- Dark trim on the front of a mobile robot's skirt. It frames a camera and holds the camera's bezel.
- Distances are ahead of the base's middle; z is from the ground.
- Skirt: its face is 369 mm ahead at z 64, leans back 7 mm over the next 46 mm, and bows with a radius of about 1 m. It has a notch 88 mm wide, open below, up to z 87.6.
- A foam strip lies under the trim at z 64.
- Bezel: 80 × 20 mm with round ends, 6 mm deep, centre at z 75, face 369.5 mm ahead.
- Camera: front 354 mm ahead, 90 × 25 mm.
- The bumper's front is at 378 mm and needs 7.5 mm of travel before it meets anything hard.
- 40 a year, indoors.

A bowed, leaning plate with a deep collar behind it would need a costly mould for 40 pieces, so it is printed in resin and painted. It is bonded to the skirt on a 0.15 mm film.

The plate is 332 mm wide at its foot and ends at z 89. It is 1.35 mm thick at the foot, which keeps its front at 370.5 mm and leaves the bumper its 7.5 mm. Upward it thickens to about 2.4 mm, where the skirt leans away.

The collar is 84 mm wide and drops into the skirt's notch. Its opening is 0.1 mm larger than the bezel all round. It ends 355.5 mm ahead, 1.5 mm short of the camera.

Only 0.9 mm of resin is left under the opening. This is the fragile spot until the piece is bonded and rests on the foam.

The collar therefore runs through the plate and is cut flush with its front, so that the 0.9 mm are one floor, 15 mm deep. If it started only 368 mm ahead, it would miss the plate here: at the foot the plate's back is at 369.15 mm, so a slot of up to 1.15 mm would part them under the opening. The plate would be left with a bar of 0.9 × 1.35 mm, 60 mm long, which would cross the skirt's notch with no bond behind it and snap in handling. The floor is as thick as that bar and 11 times as deep (15 / 1.35), and so 11 times as strong against a push from above or below.

CAD program (build123d, mm):

```python
"""Fascia."""

import math
from build123d import *

BOND = 0.15  # adhesive under trims and pads
BASE_W, BASE_L, BASE_CORNER, FRONT_BOW, SIDE_BOW = 297, 371, 60, 1000, 4500
SKIRT_Z = 64
DECK_Z = 110
FASCIA_T = (1.5, 3.5)
FACE_Y = -93
CHEST_EYE, BELLY_EYE, HEAD_EYE, BASE_EYE = 365, 237, 710, 75
BEZEL_Y = {CHEST_EYE: -93.8, BELLY_EYE: -89.6, HEAD_EYE: FACE_Y - 2, BASE_EYE: 1.5 - BASE_L}  # their faces
EYE_W = 80
EYE_H = 20
COLLAR = 2


def outline(corners):
    """A face through corners (u, v) or (u, v, radius)."""
    points, ends = [Vector(*c[:2]) for c in corners], []
    for k, corner in enumerate(corners):
        here = points[k]
        if len(corner) < 3 or not corner[2]:
            ends.append((here, None, here))
            continue
        back, on = (points[k - 1] - here).normalized(), (points[(k + 1) % len(points)] - here).normalized()
        half = math.radians(back.get_angle(on)) / 2
        run = corner[2] / math.tan(half)
        ends.append((here + back * run, here + (back + on).normalized() * (corner[2] / math.sin(half) - corner[2]), here + on * run))
    edges = []
    for (start, middle, end), following in zip(ends, ends[1:] + ends[:1]):
        edges += [Edge.make_three_point_arc(start, middle, end)] if middle else []
        edges += [Edge.make_line(end, following[0])] if (end - following[0]).length > 1e-6 else []
    face = Face(Wire(edges))
    return face if face.normal_at().Z > 0 else -face


def both_sides(half):
    """An outline that is symmetric about u = 0, from its right half."""
    right = [c for c in half if c[0]]
    return right + [(-c[0], *c[1:]) for c in reversed(right)]


def stroke(a, b, width):
    """A slot with round ends about the points a and b."""
    a, b = Vector(*a), Vector(*b)
    on = (b - a).normalized() * (width / 2)
    out = Vector(-on.Y, on.X)
    return [(p.X, p.Y, width / 2) for p in (a - on - out, b + on - out, b + on + out, a - on + out)]


def prism(shape, plane, start, end):
    face = shape if isinstance(shape, Face) else outline(shape)
    return Solid.extrude(plane.offset(start) * face, plane.z_dir * (end - start))


def along_y(shape, y0, y1):
    """An outline in (x, z), extruded."""
    return prism(shape, Plane.XZ, -y1, -y0)


def join(*solids):
    add(list(solids), clean=False)


def remove(*solids):
    add(list(solids), mode=Mode.SUBTRACT, clean=False)


def keep(solid):
    add(solid, mode=Mode.INTERSECT, clean=False)


def footprint(inset, z=0.0, corner=None):
    """The base's outline, drawn in by inset."""
    radius = corner or BASE_CORNER - inset
    front, side = FRONT_BOW - inset, SIDE_BOW - inset
    a, b = Vector(0, BASE_L - FRONT_BOW), Vector(BASE_W - SIDE_BOW, 0)
    apart, way = (b - a).length, (b - a).normalized()
    run = (apart ** 2 + (front - radius) ** 2 - (side - radius) ** 2) / (2 * apart)
    centre = a + way * run + Vector(way.Y, -way.X) * math.sqrt((front - radius) ** 2 - run ** 2)
    to_front, to_side = (centre - a).normalized(), (centre - b).normalized()
    p, m, q = centre + to_side * radius, centre + (to_front + to_side).normalized() * radius, centre + to_front * radius
    at = lambda point, sx, sy: Vector(point.X * sx, point.Y * sy, z)
    end, flank = Vector(0, BASE_L - inset), Vector(BASE_W - inset, 0)
    points = [at(flank, 1, 1), *(at(v, 1, 1) for v in (p, m, q)), at(end, 1, 1), *(at(v, -1, 1) for v in (q, m, p)), at(flank, -1, 1),
              *(at(v, -1, -1) for v in (p, m, q)), at(end, 1, -1), *(at(v, 1, -1) for v in (q, m, p))]
    return Wire([Edge.make_three_point_arc(points[k - 1], points[k], points[k + 1]) for k in range(0, 16, 2)])


def plan_loft(*levels):
    """A ruled solid through outlines of the base, each (inset, z) or (inset, z, corner radius)."""
    return Solid.make_loft([footprint(*level) for level in levels], ruled=True)


def eye(z, more=COLLAR + 0.2):
    """The outline of a camera's bezel, grown."""
    return stroke((-(EYE_W - EYE_H) / 2, z), ((EYE_W - EYE_H) / 2, z), EYE_H + 2 * more)


def bezel_collar(z, depth):
    """Seats the bezel in the trim and stiffens the trim. It starts ahead of the plate, to be cut flush with it."""
    join(along_y(eye(z, COLLAR), BEZEL_Y[z] - 5, BEZEL_Y[z] + depth))
    remove(along_y(eye(z, 0.1), BEZEL_Y[z] - 5, 0))


with BuildPart() as fascia:
    add(along_y(both_sides([(166, SKIRT_Z), (164, SKIRT_Z + 3), (158, SKIRT_Z + 5, 6), (143, 89, 14)]), -400, -300))
    remove(plan_loft((2 - BOND, SKIRT_Z), (9 - BOND, DECK_Z)))
    bezel_collar(BASE_EYE, 14)
    keep(plan_loft((2 - FASCIA_T[0], SKIRT_Z), (9 - FASCIA_T[1], DECK_Z)))  # one front and one foot for plate and collar

result = fascia.part
```
